People will lift a 38 kg serving robot by its head, and this stay takes the left half of that pull, about 190 N upward, into the column. From the floor under the middle of the axle, with the front at -y, it lies against the inner face of an upright at x = -100, which fills y = -129 to -105, ends at z = 945 and has 5.5 mm holes at y = -120, z = 860 and 923. It has to carry a sheet shelf whose underside is at z = 1078, with 4.5 mm holes at x = -112, y = 4 and 36, and let the head cover's 3.5 mm screws pass at y = -14 and 52. Ahead of y = -43 the same sheet slopes down at 45 degrees, to z = 992 at the upright's front face. A curved liner below it passes about (y, z) = (-86, 951), (-62, 997), (2, 1048), (41, 1062) and (60, 1067); the place is dry, and 3,000 are needed a year.

The pull acts midway between the cover's screws, at y = 19, far behind the bolts, so the stay is a bracket in bending. A plate on edge is stiff in that direction. I cut it from 3 mm 5052-H32, which bends without cracking, and fold one flange outward at the top.

The weakest place is at the upper bolt, where the plate is about 29 mm wide less a 6.4 mm hole: 190 N x 133 mm = 25 N m on about 310 mm³ gives 81 MPa, less than half of yield. Above the upright the plate widens, and its lower edge follows the liner about 1 to 5 mm away, closest at the rear end. The front corner is cut off at 45 degrees, 1.8 mm clear of the sheet's slope.

The flange runs from y = -26 to 60 and out to x = -121. Two M4 press nuts in it take the shelf's screws, and two in M5 on the web take the column bolts. The cover's screws pass the flange in 3.9 mm holes and bear under it, so a lift by the cover goes into the stay and doesn't hang on the thin shelf.

The part in FreeCAD (millimetres):

```python
"""Left head stay."""

import math
import FreeCAD as App
import Part
from FreeCAD import Vector

X = Vector(1, 0, 0)
Y = Vector(0, 1, 0)
Z = Vector(0, 0, 1)
CLEAR = {3: 3.4, 3.5: 3.9, 4: 4.5, 5: 5.5, 6: 6.6}  # clearance holes
PRESS_NUT_HOLE = {4: 5.4, 5: 6.4}
HEAVY = 3
LIGHT = 2
UPRIGHT_X = (100, 130)
UPRIGHT_Y = (-129, -105)
BOLT_Y = -120
STAY_BOLT_ZS = (860, 923)
HEAD_SHELF, STAY_KNEE, STAY_FLANGE_X, STAY_FLANGE_YS, STAY_SCREW_X = 1080, 905, 121, (-26, 60), 112
COVER_BOSSES, SHELF_HOLES = ([(STAY_SCREW_X, y) for y in ys] for ys in ((-14, 52), (4, 36)))


def holes(z, spots, d, depth):
    """Holes down from level z, at spots in that plane."""
    return [Part.makeCylinder(d / 2, depth, Vector(x, y, z - depth), Z) for x, y in spots]


def strip(x, bend, start, end):
    """A bent strip from start to end along y: x is its inside face, the inner radius one thickness."""
    centre = Vector(x + 2 * HEAVY, start, bend)
    diagonal = Vector(-math.sqrt(0.5), 0, math.sqrt(0.5))
    outer, inner = 2 * HEAVY, HEAVY
    foot_out = Vector(x, start, bend - 2)
    foot_in = Vector(x + HEAVY, start, bend - 2)
    tip_out = Vector(STAY_FLANGE_X, start, bend + outer)
    tip_in = Vector(STAY_FLANGE_X, start, bend + inner)
    section = Part.Wire([
        Part.makeLine(foot_out, centre - X * outer),
        Part.Arc(centre - X * outer, centre + diagonal * outer, centre + Z * outer).toShape(),
        Part.makeLine(centre + Z * outer, tip_out),
        Part.makeLine(tip_out, tip_in),
        Part.makeLine(tip_in, centre + Z * inner),
        Part.Arc(centre + Z * inner, centre + diagonal * inner, centre - X * inner).toShape(),
        Part.makeLine(centre - X * inner, foot_in),
        Part.makeLine(foot_in, foot_out),
    ])
    return Part.Face(section).extrude(Y * (end - start))


def make_right_head_stay():
    """Bolted inside an upright. The head's shelf is screwed down on its flange, and the cover's screws pass through both,
    so a push down on the head and a lift by it go straight into the column."""
    front, foot, under = UPRIGHT_Y[0] + 0.5, STAY_BOLT_ZS[0] - 10, HEAD_SHELF - LIGHT
    (start, end), bend = STAY_FLANGE_YS, under - 2 * HEAVY
    over_liner = ((UPRIGHT_Y[1], STAY_KNEE), (-92, 950), (-68, 995), (-38, 1026), (0, 1051), (42, 1064), (end, 1068))
    inside = UPRIGHT_X[0] - HEAVY
    outline = [(front, foot), (UPRIGHT_Y[1], foot), *over_liner, (end, bend), (-46, bend), (front, bend + front + 46)]
    points = [Vector(inside, y, z) for y, z in outline]
    plate = Part.Face(Part.makePolygon(points + points[:1])).extrude(X * HEAVY)
    stay = plate.fuse(strip(inside, bend, start, end)).removeSplitter()
    cutters = [Part.makeCylinder(PRESS_NUT_HOLE[5] / 2, HEAVY, Vector(inside, BOLT_Y, z), X) for z in STAY_BOLT_ZS]
    cutters += holes(under, COVER_BOSSES, CLEAR[3.5], HEAVY)
    cutters += holes(under, SHELF_HOLES, PRESS_NUT_HOLE[4], HEAVY)
    return stay.cut(cutters)


result = make_right_head_stay().mirror(Vector(0, 0, 0), X)
Part.show(result)
```
